A touchscreen sits behind a 3 mm vacuum-formed ABS surround, and a flat steel bracket lies across the screen's back. At four points beside the screen this part joins the surround to that bracket. The screen is 24 thick, and its front touches the surround's inside, so bracket and surround are 24 apart. The points lie 16 outside the screen's edge. The bracket has 4.5 holes for M4 screws, which are undone when the screen is replaced. No screw may show on the front. A push or pull of 40 N may fall on one point. 160 a year.

With nothing showing on the front, the boss has to be bonded to the surround. I make it of ABS too, so that solvent cement welds the two together.

It is a plain cylinder, 16 in diameter and 24 long. The length equals the screen's thickness, so the bracket lies flat on screen and bosses together and does not pull the surround out of shape. The diameter leaves 8 mm to the screen and gives 200 mm² of glued face, which 40 N loads with only 0.2 MPa.

The screws are undone in service, so the free end has a blind hole, 5 wide and 10 deep, for an M4 insert 8 long. That leaves 14 mm of solid plastic toward the front.

The part is faced, drilled and parted off from ABS rod in one clamping, which also keeps its ends parallel.

The part in CadQuery (millimetres):

```python
"""Screen boss."""

import cadquery as cq

SCREEN = (384, 220, 24)
BOSS_D = 16
BOSS_HOLE = 10
INSERT_HOLE = 5

result = (
    cq.Workplane("XY")
    .circle(BOSS_D / 2)
    .extrude(SCREEN[2])
    .faces(">Z")
    .workplane()
    .hole(INSERT_HOLE, BOSS_HOLE)
)
```
